- Front cover of a drive tray. 200,000 a year, UL 94 V-0.
- Datum, mm: drive centreline x = 0, frame's front y = 0, underside z = 0. Room forward to y = -11.
- Frame: hollow behind, z = 1.5 to 23.5, with a back wall at y = 16.5. Screws 2.2 x 9.5 come through it at (x, z) = (-26.3, 20.6) and (35.3, 12.5), gripping 1.5.
- Button: 10.6 square at (-40.5, 12.5), with a flange 12.6 x 9 that must stop at y = -4.2.
- Light guides: 1.9 tips at x = -50, z = 10.85 and 14.15, ending at y = -9.
- Handle, shut: from x = -30.3, end sloping 45 degrees, back at y = -3; a rim 16.1 high, x = -22.8 to 28, reaches y = -0.5. Hook at x = -28.3 to -24.3, 8 high. It swings 60 degrees about (46.8, 2.2), with ears at z 0-2.5 and 22.5-25.
- Latch: pushes the back face forward near (x, z) = (-30, 12.5) with 53 N.
- Frame's pivot block: x = 40.5 to 52.3, y = -1.3 to 16.5, z = 4.3 to 20.7 at the front, growing by 0.75 degrees a side to the rear, to be covered. A 2.7 pin runs through it and the handle's ears.
- Air: 0.55 l/s, through the rim.

A moulding in PC-ABS V0 suits this shape. Everything is drawn along y and parts at the back face, so the tool needs no slide.

The left end is a block out to y = -9, with a 2 mm face, hollowed from behind. It guides the button in a 10.8 opening, and a recess behind stops the flange. The light guides enter 2.1 windows through 60-degree funnels, so both tips find their way blind.

Behind the handle the cover is only a 2.5 mm plate. Its airway, 54.3 x 17, takes in the handle's rim, so it narrows the air no further than the handle does.

Two 5 mm bosses reach the frame's back wall, and their 1.8 pilots give the screws 8 mm of thread. The latch pushes outside the two screws and 8.1 below the left one, so the left boss also takes all of its 53 N and more: 53 x 65.3 / 61.6 = 56 N from the sideways offset alone, and about 53 x 12.5 / 4.4 = 150 N if the cover tips about the frame's top edge at z = 25; that needs a test, at the higher load.

At the right, two leaves 1.4 thick cover the pivot block, each 0.2 clear of the handle's ear and of the block at the front; the drafts leave about 0.1 to the block at the rear. Their front edges stay inside the arc that the handle's back sweeps.

CAD program (CadQuery, mm):

```python
"""Bezel. Holds the button and the pipes' tips at the left, and covers the frame's knuckle at the right."""

import cadquery as cq
from math import cos, radians, sin, tan

LEFT = -53.4
RIGHT = 52.6
HEIGHT = 25
MID = HEIGHT / 2
BEAM, WALL = 18, 1.5  # the cross member's depth and wall
DRAFT = 0.5
CORE_DRAFT = 1.5
PLAY, GAP = 0.2, 0.5  # a running fit, and room between things that don't touch
PIVOT_BAY = [(41.2, 0), (41.4, 6), (46.4, 12.8), (RIGHT, 12.8), (RIGHT, 0)]
SEAT = 0.35  # how far the knuckle's side lies inside RIGHT
LIGHT_X, LIGHT_PITCH, LIGHT_D = -50, 3.3, 2.1
LIGHT_Z = (MID - LIGHT_PITCH / 2, MID + LIGHT_PITCH / 2)
FACE, FACE_H, BROW, BEZEL_T, BEZEL_LEAN = -9, 13, -4.5, 2.5, 0.5
SEAM_X, SEAM_GAP = -30.3, 0.4
FACE_T, BROW_STEP, BROW_R = 2, (-6.8, 20.3), 0.8
AIRWAY, TONGUE_WAY = (-23.3, 31, 17), (-29, 9.6)
BEZEL_SCREWS = [(-26.3, 20.6), (35.3, MID)]
BOSS, BOSS_CORE, PILOT, PILOT_L, LIP, FUNNEL = 5, 2.2, 1.8, 9, 11, 0.35
COVER_X, COVER_T = 39.6, 1.4  # two leaves over the frame's knuckle
PIVOT, OPEN = (46.8, 2.2), 60  # the lever's hinge in x and y, and its swing in degrees
LEVER_BACK = -3
LEVER_WAIST = -6
EAR_T = 2.5
PIN_D = 2.7
BUTTON_X, BUTTON, THIN_WALL = -40.5, 10.6, 1.2
STROKE = 3
SURROUND = 0.7
SURROUND_ANGLE = 40
FLANGE = (12.6, 9)


def slope(angle):
    return tan(radians(angle))


def prism(x0, x1, z0, z1, y0, y1, draft=DRAFT):
    """A block that narrows by the draft on its way from y0 to y1; a negative draft widens it."""
    if draft < 0:
        more = abs(y1 - y0) * slope(-draft)
        return prism(x0 - more, x1 + more, z0 - more, z1 + more, y1, y0, -draft)
    end = cq.Plane(origin=((x0 + x1) / 2, y0, (z0 + z1) / 2), xDir=(1, 0, 0), normal=(0, y1 - y0, 0))
    return cq.Workplane(end).rect(x1 - x0, z1 - z0).extrude(abs(y1 - y0), taper=draft)


def pegs(diameter, y0, y1, draft):
    """Round blocks at the screws, which narrow by the draft on their way from y0 to y1."""
    length = abs(y1 - y0)
    r0 = diameter / 2
    r1 = r0 - length * slope(draft)
    return cq.Workplane().newObject(
        [
            cq.Solid.makeCone(r0, r1, length, cq.Vector(x, y0, z), cq.Vector(0, y1 - y0, 0))
            for x, z in BEZEL_SCREWS
        ]
    )


def centred(height):
    return MID - height / 2, MID + height / 2


def swung(x, y, angle):
    """A point of the lever, turned about the pivot."""
    dx, dy, turn = x - PIVOT[0], y - PIVOT[1], radians(angle)
    return PIVOT[0] + dx * cos(turn) - dy * sin(turn), PIVOT[1] + dx * sin(turn) + dy * cos(turn)


def nose(flat_from, flat_to):
    """The faceted side view of bezel and lever, which are highest at flat_from."""
    drop = abs(flat_to - flat_from) * slope(2 * DRAFT)
    upper = sorted([(FACE, MID + FACE_H / 2), (flat_from, HEIGHT), (flat_to, HEIGHT - drop)])
    return (
        cq.Workplane("YZ")
        .polyline(upper + [(y, HEIGHT - z) for y, z in upper[::-1]])
        .close()
        .extrude(2 * RIGHT, both=True)
        .edges("|X")
        .filter(lambda edge: edge.Center().y < flat_from - GAP)
        .fillet(BROW_R)
    )


def knuckle_corner():
    """Where the face that clears the open lever meets the knuckle's side."""
    x, y = swung(PIVOT[0], LEVER_BACK + PLAY, OPEN)
    return RIGHT - SEAT, y + (RIGHT - SEAT - x) * slope(OPEN)


def pin_notch():
    """Lets the pivot pin through the bezel's leaves."""
    half = PIN_D / 2 + PLAY
    return prism(PIVOT[0] - half, PIVOT[0] + half, 0, HEIGHT, PIVOT[1] + half, -BEZEL_T, -CORE_DRAFT)


back, rear, seam = BEAM - WALL, PIVOT_BAY[2][1] - PLAY, SEAM_X - SEAM_GAP
side, corner = knuckle_corner()
guide, recess = (BUTTON + PLAY) / 2, FLANGE[0] / 2 + PLAY

bezel = (
    cq.Workplane("XY")
    .polyline(
        [
            (LEFT, 0),
            (LEFT + BEZEL_LEAN, FACE),
            (seam, FACE),
            (seam - FACE - BEZEL_T, -BEZEL_T),
            (PIVOT_BAY[0][0], -BEZEL_T),
            PIVOT_BAY[0],
        ]
    )
    .close()
    .extrude(HEIGHT)
    .intersect(nose(0, BROW))
)

# leaves between the lever's ears and the knuckle; their noses lie inside the circle that the lever's back sweeps
clear = [swung(PIVOT[0], LEVER_BACK + PLAY, angle) for angle in (OPEN / 2, OPEN)]
for z in (EAR_T + PLAY, HEIGHT - EAR_T - PLAY - COVER_T):
    leaf = (
        cq.Workplane("XY", origin=(0, 0, z))
        .polyline([(COVER_X, -BEZEL_T), (PIVOT[0], -BEZEL_T), *clear, (side, corner), (COVER_X, corner)])
        .close()
        .extrude(COVER_T)
    )
    bezel = bezel.union(leaf).union(prism(COVER_X, side, z, z + COVER_T, corner, rear))
bezel = bezel.cut(pin_notch())

# lips and screw bosses, which enter the cross member
for z in (WALL + 1.5 * PLAY, HEIGHT - 2 * WALL - 1.5 * PLAY):
    bezel = bezel.union(prism(AIRWAY[0] + GAP, COVER_X + 2 * GAP, z, z + WALL, 0, LIP))
bezel = (
    bezel.union(pegs(BOSS, 0, back, 1.5 * DRAFT))
    .cut(pegs(BOSS_CORE, back - PILOT_L, FACE, -1.5 * DRAFT))
    .cut(pegs(PILOT, back, back - PILOT_L, 1.2 * DRAFT))
)

# ways for the air and the lever's tongue
bezel = bezel.cut(prism(*AIRWAY[:2], *centred(AIRWAY[2]), -BEZEL_T, 0))
bezel = bezel.cut(prism(TONGUE_WAY[0], AIRWAY[0] + GAP, *centred(TONGUE_WAY[1]), 0, FACE, -DRAFT))

# the button's guide, with its bevelled surround and the steps above and below it
bezel = (
    bezel.cut(prism(BUTTON_X - guide, BUTTON_X + guide, *centred(2 * guide), FACE, 0, -DRAFT))
    .cut(prism(BUTTON_X - guide, BUTTON_X + guide, *centred(2 * guide), FACE + SURROUND, FACE, -SURROUND_ANGLE))
    .cut(prism(BUTTON_X - recess, BUTTON_X + recess, *centred(FLANGE[1] + 2 * PLAY), 0, -STROKE - THIN_WALL))
)
for z0, z1 in ((BROW_STEP[1], HEIGHT), (0, HEIGHT - BROW_STEP[1])):
    bezel = bezel.cut(prism(BUTTON_X - BUTTON / 2, BUTTON_X + BUTTON / 2, z0, z1, FACE, BROW_STEP[0]))

# cored from behind
for x, z0, z1 in ((TONGUE_WAY[0] + WALL, WALL, MID - guide - WALL), (SEAM_X, MID + guide + WALL, HEIGHT - WALL)):
    bezel = bezel.cut(prism(LEFT + FACE_T, x, z0, z1, 0, BROW + PLAY))
bezel = bezel.cut(prism(BUTTON_X + recess + WALL, TONGUE_WAY[0] - WALL, *centred(BUTTON), 0, LEVER_WAIST))
bezel = bezel.cut(prism(LIGHT_X - WALL, LIGHT_X + WALL, *centred(BUTTON), 0, FACE + FACE_T))

# windows, with funnels behind them for the pipes' tips
bezel = (
    bezel.copyWorkplane(cq.Workplane("ZX", origin=(LIGHT_X, FACE + FACE_T, 0)))
    .pushPoints([(z, 0) for z in LIGHT_Z])
    .cskHole(LIGHT_D, LIGHT_D + 2 * FUNNEL, 60, depth=FACE_T)
)

result = bezel
```
